On each side of a child's prosthetic hand, a cap closes the wrist hinge and keeps the palm's ear from sliding off its pin. Taking the ear's outer face as zero, the ear is 16 mm across with a counterbore 13.0 mm wide and 1.6 deep, and the pin, which has 0.15 mm of play all round in the ear, comes through its middle with a round 5.8 mm neck split into two springy legs, whose barbs span 6.9 mm, have square backs at 4.0 mm and end at 5.4 mm. The cap is pushed on by hand, may turn on the pin, may stand out 8 mm at most so that sleeves pass, and must keep the main force of knocks against door frames off the legs, and the barbs from being pressed by accident; 60 are needed a year.

A side knock is the real load here, so the cap needs its own hold on the ear. A spigot 12.9 mm across and 1.6 long sits in the counterbore with 0.05 mm all round, and passes the blow to the palm. With the pin 0.15 mm off centre in the ear, the cap can shift 0.05 + 0.15 = 0.2 mm on the neck before the spigot lands, and the 6.2 mm bore leaves just that. With an easier 12.7 mm spigot and a 6.0 mm bore, the legs might have to give by 0.15 + 0.15 - 0.1 = 0.2 mm first. On edge they are too stiff for that, and could take the main force of a knock. The sum has nothing to spare, so the spigot is sanded only until it goes in.

In the 6.2 mm bore, barbs that span 6.9 mm would catch only 0.35 mm a side. I therefore ask the pin's designer for a span of 7.1 mm, which gives 0.45 mm with the cap on centre and still passes through the ear.

I make it a closed ring, pressed on along the pin. The 6.2 mm bore has a lead-in that squeezes the barbs together, and they open over a ledge 3.6 mm above the cap's base. With the cap 0.2 mm off the ear, that leaves 0.2 mm of end play. The ledge is the floor of a recess 9.5 mm wide and 1.6 deep, so the barbs end flush and only a tool can squeeze both.

Outside it is 14.5 mm across and 5.2 thick, inside the ear's outline, with a 1.2 mm round for sleeves. It is solid PLA, printed standing on the spigot, and the bore is drilled to size.

The part in FreeCAD (millimetres):

```python
"""Wrist cap. A closed ring, pressed on along the pin. Its recess shields the barbs, and its spigot leads side knocks into the palm's ear. Zero is the cap's base, 0.2 mm outside the ear's outer face, and z points away from the hand."""

import FreeCAD as App
import Part
from FreeCAD import Vector

PLAY = 0.3  # chamfer on the spigot's end
NECK_PLAY = 0.4  # the bore's play on the pin's neck, in diameter: the spigot lands before the legs have to give
LEAD_IN = 0.4
WRIST_PIN_WAIST = 5.8
CAP_D = 14.5
CAP_T = 5.2
CAP_RECESS_D = 9.5
CAP_FLOOR = 3.6
CAP_SPIGOT_D, CAP_SPIGOT_L, CAP_BORE = 12.9, 1.6, WRIST_PIN_WAIST + NECK_PLAY  # the spigot is sanded until it just goes into the ear


def rod(d, start, end):
    """A cylinder from one point to another."""
    way = Vector(*end) - Vector(*start)
    return Part.makeCylinder(d / 2, way.Length, Vector(*start), way)


def bore(d, start, end):
    """A hole with a lead-in at its start."""
    mouth = Part.makeCone(d / 2 + LEAD_IN, d / 2, LEAD_IN, Vector(*start), Vector(*end) - Vector(*start))
    return rod(d, start, end).fuse(mouth)


def height(edge):
    return edge.CenterOfMass.z


cap = Part.makeCylinder(CAP_D / 2, CAP_T)
cap = cap.makeFillet(1.2, [max(cap.Edges, key=height)])
cap = cap.makeChamfer((CAP_D - CAP_SPIGOT_D) / 2, [min(cap.Edges, key=height)])
spigot = rod(CAP_SPIGOT_D, (0, 0, -CAP_SPIGOT_L), (0, 0, 0))
spigot = spigot.makeChamfer(PLAY, [min(spigot.Edges, key=height)])
cap = cap.fuse(spigot).removeSplitter()
cap = cap.cut(rod(CAP_RECESS_D, (0, 0, CAP_FLOOR), (0, 0, CAP_T)))
cap = cap.cut(bore(CAP_BORE, (0, 0, -CAP_SPIGOT_L), (0, 0, CAP_FLOOR)))

result = cap.removeSplitter()
Part.show(result)
```
